Design the hidden frame that carries a five-sided cap and keeps it in the shell of a hollow puzzle. The datum is the puzzle's middle, z outward. Five cut planes pass through it, 26.57° from z.

Sliders run along each cut. Their stems reach 1.9 mm from the plane. Behind that they hook down between 3.4 and 4.6 mm, with tips at radius 37.2. Their heads lie above radius 39.7 and their feet below 34.8. Keep 0.2 mm off all of them. They may arrive up to 0.7 mm high or low. Anything above radius 37.2 must also stay 4.8 mm from the other four cuts, whose sliders pass there.

The cap ends in a five-sided wall, 4.8 to 6.1 mm from the planes, at radius 36.2. Leave the view inside it open. A 90 N outward pull on the cap is shared by the five sides. Quantity: 120,000 a year, no side slides in the mould.

The sliders leave a slot shaped like an L, and the frame fills it. A curved floor from radius 35 to 37 starts 2.1 mm from each cut. A 1.1 mm rail stands on its edge up to radius 39.5. The slider's head lies over the rail and keeps the piece from coming out. Its hook overlaps the rail's back by 2.3 mm and keeps the piece from moving away from the cut.

Each rail is 14.4 mm long, which keeps its ends out of the neighbouring tracks. The backs of its ends are ramped 0.8 × 0.6 mm, and the floor's edge is bevelled 0.6 × 0.5 above and below, to lead in a slider that arrives out of line.

A rebate 0.8 mm deep takes the cap's wall with 0.1 mm at its side, for cement. The floor under it is still 1.2 mm thick.

It is injection moulded in PC. The rails lean outward with the cuts, so the mould parts along their crests and pulls straight. A 0.7 mm land there takes the gate, which is trimmed flush.

The part in FreeCAD (millimetres):

```python
"""Centre base."""

import FreeCAD as App
import Part
from FreeCAD import Vector
from math import atan, cos, degrees, radians, sin, sqrt, tan

NEXT_FACE = degrees(atan(2))
CUT = 90 - NEXT_FACE  # to a cut, and so the lean of a centre's sides
CENTRE_SHAPE = (5, CUT)
PLAY, FIT = 0.2, 0.1  # running gap; gap at cemented seats
RAIL_DRAFT = 2
ROOM = 62  # reaches past every piece
STEM_SIDE = 1.9
RAIL_FRONT = STEM_SIDE + PLAY
RAIL_BACK = RAIL_FRONT + 1.1
HOOK_FRONT = RAIL_BACK + PLAY
SLIDER_SIDE = HOOK_FRONT + 1.2
TRACK_SIDE = SLIDER_SIDE + PLAY
BLUNT_ROUND = 1.8
CENTRE_FLOOR_ROUND = 2.5
RAMP, RAMP_RISE = 0.8, 0.6  # on the back of each rail's end
BEVEL, BEVEL_RISE = 0.6, 0.5  # over and under a floor's edge, for a slider that lies high or low
FOOT_TOP = 34.8
THROAT = FOOT_TOP + PLAY
REBATE, FLOOR, RAIL_TOP, HEAD_TOP = 36.2, 37, 39.5, 41.5
FUNNEL = 6.1  # from a cut to the window's wall, which lies parallel to it
WINDOW_ROUND = 0.5
CENTRE_RAIL = 14.4
RAIL_LAND = 0.7
ANCHOR_UNDER = 28.2

MIDDLE, X_AXIS, Y_AXIS, Z_AXIS = Vector(0, 0, 0), Vector(1, 0, 0), Vector(0, 1, 0), Vector(0, 0, 1)


def ball(radius):
    """A sphere about the puzzle's middle, its seam turned away from the piece."""
    return Part.makeSphere(radius).rotated(MIDDLE, Y_AXIS, 90)


def polygon(sides, to_flat):
    """A regular outline with a flat toward +y."""
    to_corner = to_flat / cos(radians(180 / sides))
    turns = [radians(90 + (n + 0.5) * 360 / sides) for n in range(sides)]
    points = [Vector(to_corner * cos(t), to_corner * sin(t), 0) for t in turns]
    return Part.Face(Part.makePolygon(points + points[:1]))


def sector(sides, lean, inset, corner):
    """The room between the cuts, set back from them by inset."""
    size = 4 * ROOM
    room = Part.makeBox(size, size, ROOM - ANCHOR_UNDER, Vector(-size / 2, -size / 2, ANCHOR_UNDER))
    within = Part.makeBox(size, size, size, Vector(-size / 2, -inset - size, -size / 2))
    within = within.rotated(MIDDLE, X_AXIS, -lean)
    for n in range(sides):
        room = room.common(within.rotated(MIDDLE, Z_AXIS, n * 360 / sides))
    corners = [e for e in room.Edges if abs(e.Vertexes[0].Z - e.Vertexes[-1].Z) > 1]
    return room.makeFillet(corner, corners)


def crest(lean):
    """How far out a rail's sliding face ends and its land begins."""
    height = sqrt(RAIL_TOP**2 - RAIL_FRONT**2) - RAIL_LAND
    return height * sin(radians(lean)) - RAIL_FRONT * cos(radians(lean))


def bevel(base, radius):
    """Chamfer the edge of a floor's upper or under side."""
    side = next(
        f for f in base.Faces
        if isinstance(f.Surface, Part.Sphere) and abs(f.Surface.Radius - radius) < 1e-6
    )
    edges = side.Edges
    edge = edges[0]
    # chamfer lays its first length on the edge's first face in the solid
    first = next(f for f in base.Faces if any(edge.isSame(e) for e in f.Edges))
    if isinstance(first.Surface, Part.Sphere):
        return base.makeChamfer(BEVEL, BEVEL_RISE, edges)
    return base.makeChamfer(BEVEL_RISE, BEVEL, edges)


def upright_rail(length):
    """A rail before it leans, with ramps on the back of its ends."""
    end, foot, height = length / 2, THROAT + 0.5, HEAD_TOP - THROAT
    ramp = RAMP / cos(radians(RAIL_DRAFT))
    plan = Part.makePolygon(
        [
            Vector(-end, -RAIL_FRONT, foot),
            Vector(-end, -RAIL_BACK + RAMP_RISE, foot),
            Vector(-end + ramp, -RAIL_BACK, foot),
            Vector(end - ramp, -RAIL_BACK, foot),
            Vector(end, -RAIL_BACK + RAMP_RISE, foot),
            Vector(end, -RAIL_FRONT, foot),
            Vector(-end, -RAIL_FRONT, foot),
        ]
    )
    # two slanting prisms share a body that narrows upward at both ends
    slant = Vector(height * tan(radians(RAIL_DRAFT)), 0, height)
    rail = Part.Face(plan).extrude(slant)
    return rail.common(rail.mirror(MIDDLE, X_AXIS))


def tray(sides, lean, length, tip):
    """A base's curved floor, with a rail along each cut."""
    base = sector(sides, lean, RAIL_FRONT, tip).common(ball(FLOOR)).cut(ball(THROAT))
    for radius in (THROAT, FLOOR):
        base = bevel(base, radius)
    rail = upright_rail(length).rotated(MIDDLE, X_AXIS, -lean)
    for n in range(sides):
        base = base.fuse(rail.rotated(MIDDLE, Z_AXIS, n * 360 / sides))
    base = base.removeSplitter()
    return base.common(ball(RAIL_TOP)).common(polygon(sides, crest(lean)).extrude(Vector(0, 0, ROOM)))


# takes the end of the cap's funnel
rebate = sector(*CENTRE_SHAPE, TRACK_SIDE - FIT, BLUNT_ROUND).cut(ball(REBATE))

result = (
    tray(*CENTRE_SHAPE, CENTRE_RAIL, CENTRE_FLOOR_ROUND)
    .cut(sector(*CENTRE_SHAPE, FUNNEL, WINDOW_ROUND))
    .cut(rebate)
)
Part.show(result)
```
